Background: the head is the top of an outdoor robot's sensor tower. It carries the lidar and houses a forward camera. Being the highest part, it should be light. Datum: robot's middle at ground level; x to the rear, z up, in mm.

- The tower's neck ends at z 788 with corners (152, ±181), (250, ±181) and (272, ±163). Four M4 screws come up at x 190 and 228, y ±166.
- The lidar, 0.9 kg, stands on a 104 mm square plate centred at x 205, z 885 to 890. Four M4 on a 76 mm circle come from below; its cable leaves at the middle.
- A camera recess faces forward, centred at z 846: 200 wide, 46 high, upper corners cut by 16.
- Antennas, 112 mm across, stand at x 230, y ±243, widest at z 813.
- Rain must not enter from above.
- 40 a year.

I fold the head from 1.9 mm 5052-H32, which bends without cracking and weighs a third of steel. A moulded or cast hood would need a tool that 40 a year don't repay. Top, front, back, two sides and two rear chamfers are flat facets. With two inward flanges at the neck that makes nine facets and eight bends from one blank. The seams left between them are welded and dressed, which keeps out rain there.

The sides lean in from 181 mm at the neck to 132 mm at the top. Level with the antennas' widest part this leaves about 19 mm on each side; upright sides would leave 6.

The top lies at z = 885, with four 4.5 mm holes and a 24 mm cable hole for the lidar. The front has the recess's window. Pressed-in M4 nuts in the neck flanges take the tower's screws, so the head lifts off whole.

Welded seams alone don't keep out the rain, so two places get sealant. Under a dry lidar plate, water on the flat top would creep to the cable hole. A ring of neutral-cure silicone, 90 mm across and so outside the screws, goes under the plate, and another under the lidar. Front, back and rear chamfers end 0.7 mm above the neck without a lip, and the tower's own front and back plates stop 0.3 and 1 mm below it. That leaves slots of about 1 mm in front, 1.7 mm behind and 0.7 mm at the chamfers, and at the sides the flanges lie dry on the tower's. The flanges' bends also stop short of the corners, which leaves notches about 3 mm wide and 5.5 mm high; flanges cut back at 45° in front would leave nearly 7 mm there, too wide for a bead. A bead of the same silicone runs right round the neck and closes all of these. It goes on after the tower's back plate, and is cut when that plate or the head comes off.

The part in CadQuery (millimetres):

```python
"""Tower head."""

import math
import cadquery as cq

SHEET = 1.9
CLEAR = {2: 2.4, 2.5: 2.9, 3: 3.4, 4: 4.5, 5: 5.5, 6: 6.6, 8: 9, 10: 11}  # clearance holes
CLINCH = {3: (4.2, 6.3, 1.5), 4: (5.4, 7.9, 2), 5: (6.4, 8.7, 2)}  # hole, body and height of a clinch nut
TOWER_NECK = (152, 250, 181)
TOWER_Z = 788
TOWER_CHAMFER = (22, 18)
TOWER_FLANGE = 24
HEAD_TOP, HEAD_Z = (150, 255, 132), 885
HEAD_SCREWS = [(x, y) for x in (190, 228) for y in (-166, 166)]
LIDAR_X = 205
LIDAR_PCD = 76
NICHE = (200, 46)
NICHE_Z = 846


def mirrored(points):
    return [(x, -y, z) for x, y, z in points]


def across(*points):
    """The facet that reaches from these points to their mirror images."""
    return [*points, *mirrored(points[::-1])]


def sloped(low, high, z, way):
    """The plane through two (x, z) points, with its origin at height z, its y up the slope, and its normal toward way * x."""
    rise = cq.Vector(high[0] - low[0], 0, high[1] - low[1])
    side = cq.Vector(0, way, 0)
    return cq.Plane(cq.Vector(low[0], 0, low[1]) + rise * ((z - low[1]) / rise.z), side, side.cross(rise))


def folded(t, inside, *facets, relief=0, short=0):
    """Sheet metal from the outlines of its outer faces. The metal lies on the side of the first facet where inside is. Each further facet is bent
    from the first one that shares an edge with it, at an inner radius of t; other shared edges are open seams.
    relief: how far each bend stops before its corners; short: how far the free edges are set back."""
    facets, bends = [list(facet) for facet in facets], []

    def edges(facet):
        return list(zip(facet, facet[1:] + facet[:1]))

    def normal(facet):
        return sum((cq.Vector(a).cross(cq.Vector(b)) for a, b in edges(facet)), cq.Vector()).normalized()

    if normal(facets[0]).dot(cq.Vector(inside) - cq.Vector(facets[0][0])) > 0:
        facets[0].reverse()
    for k in range(1, len(facets)):
        parent, a, b = next((i, a, b) for i in range(k) for a, b in edges(facets[i]) if {(a, b), (b, a)} & set(edges(facets[k])))
        if (a, b) in edges(facets[k]):
            facets[k].reverse()
        bends.append((parent, k, a, b))
    normals, flats, solids = [normal(facet) for facet in facets], [], []
    for k, facet in enumerate(facets):
        lines = []
        for a, b in edges(facet):
            way, back = (cq.Vector(b) - cq.Vector(a)).normalized(), short
            for other in (i for i in range(len(facets)) if (b, a) in edges(facets[i])):
                half = math.tan(normals[k].getAngle(normals[other]) / 2)
                convex = normals[k].cross(normals[other]).dot(way) > 0
                back = (1 + convex) * t * half if any({k, other} == {i, j} for i, j, _, _ in bends) else convex * t * half + 0.2
            lines.append((cq.Vector(a) + normals[k].cross(way) * back, way))
        flats.append([p + u * ((q - p).cross(v).dot(normals[k]) / u.cross(v).dot(normals[k])) for (p, u), (q, v) in zip(lines[-1:] + lines, lines)])
        solids.append(cq.Solid.extrudeLinear(cq.Wire.makePolygon(flats[k], close=True), [], normals[k] * -t))
    for i, k, a, b in bends:
        way = (cq.Vector(b) - cq.Vector(a)).normalized()
        n, m = edges(facets[i]).index((a, b)), edges(facets[k]).index((b, a))
        (p, q), (r, s) = edges(flats[i])[n], edges(flats[k])[m]
        start = p + way * (max(0, (s - p).dot(way)) + relief)
        end = q + way * (min(0, (r - q).dot(way)) - relief)
        convex = normals[i].cross(normals[k]).dot(way) > 0
        strip = cq.Wire.makePolygon([start, end, end - normals[i] * t, start - normals[i] * t], close=True)
        pivot = start + normals[i] * (-2 * t if convex else t)
        angle = math.degrees(normals[i].getAngle(normals[k]))
        solids.append(cq.Solid.revolve(strip, [], angle, pivot, pivot + way * (1 if convex else -1)))
    return cq.Workplane(obj=solids[0].fuse(*solids[1:], tol=1e-4))


def tower_corners(level, z):
    """The front corner, the side's end and the chamfer's end at one height, on the right."""
    front, rear, y = level
    return [(front, y, z), (rear, y, z), (rear + TOWER_CHAMFER[0], y - TOWER_CHAMFER[1], z)]


NECK_CORNERS = tower_corners(TOWER_NECK, TOWER_Z)
TOP_CORNERS = tower_corners(HEAD_TOP, HEAD_Z)
HEAD_FRONT = sloped(NECK_CORNERS[0][::2], TOP_CORNERS[0][::2], NICHE_Z, -1)
IN_TOWER = (220, 0, TOWER_Z - 20)


def between(low, high):
    """The side and the chamfer between two heights."""
    return [[low[k], low[k + 1], high[k + 1], high[k]] for k in (0, 1)]


def neck_flange(corners):
    (front, y, z), (rear, _, _), _ = corners
    return [(front, y, z), (rear, y, z), (rear - 4, y - TOWER_FLANGE, z), (front + 8, y - TOWER_FLANGE, z)]  # reaches close to the front, so that sealant can fill the corner


def niche_outline():
    (length, high), cut = (NICHE[0] / 2, NICHE[1] / 2), 16
    return [(-length, -high), (length, -high), (length, high - cut), (length - cut, high), (cut - length, high), (-length, high - cut)]


side = [*between(NECK_CORNERS, TOP_CORNERS), neck_flange(NECK_CORNERS)]
head = folded(
    SHEET,
    IN_TOWER,
    across(*TOP_CORNERS),
    across(TOP_CORNERS[0], NECK_CORNERS[0]),
    across(TOP_CORNERS[2], NECK_CORNERS[2]),
    *side,
    *map(mirrored, side),
    relief=1.5,
    short=0.7,
)  # a bead of silicone closes the neck

outline = niche_outline()
niche = (
    cq.Workplane(HEAD_FRONT)
    .workplane(offset=-5)
    .placeSketch(cq.Sketch().polygon([*outline, outline[0]]).vertices().fillet(2))
    .extrude(10)
)
screws = (
    cq.Workplane("XY", origin=(0, 0, TOWER_Z))
    .pushPoints(HEAD_SCREWS)
    .circle(CLINCH[4][0] / 2)
    .extrude(4, both=True)
)
lidar = cq.Workplane("XY", origin=(LIDAR_X, 0, HEAD_Z))
lidar_holes = lidar.polarArray(LIDAR_PCD / 2, 45, 360, 4).circle(CLEAR[4] / 2).extrude(10, both=True)
cable_hole = lidar.circle(24 / 2).extrude(10, both=True)  # rings of silicone under the lidar and its plate keep rain from it

result = head.cut(niche).cut(screws).cut(lidar_holes).cut(cable_hole)
```
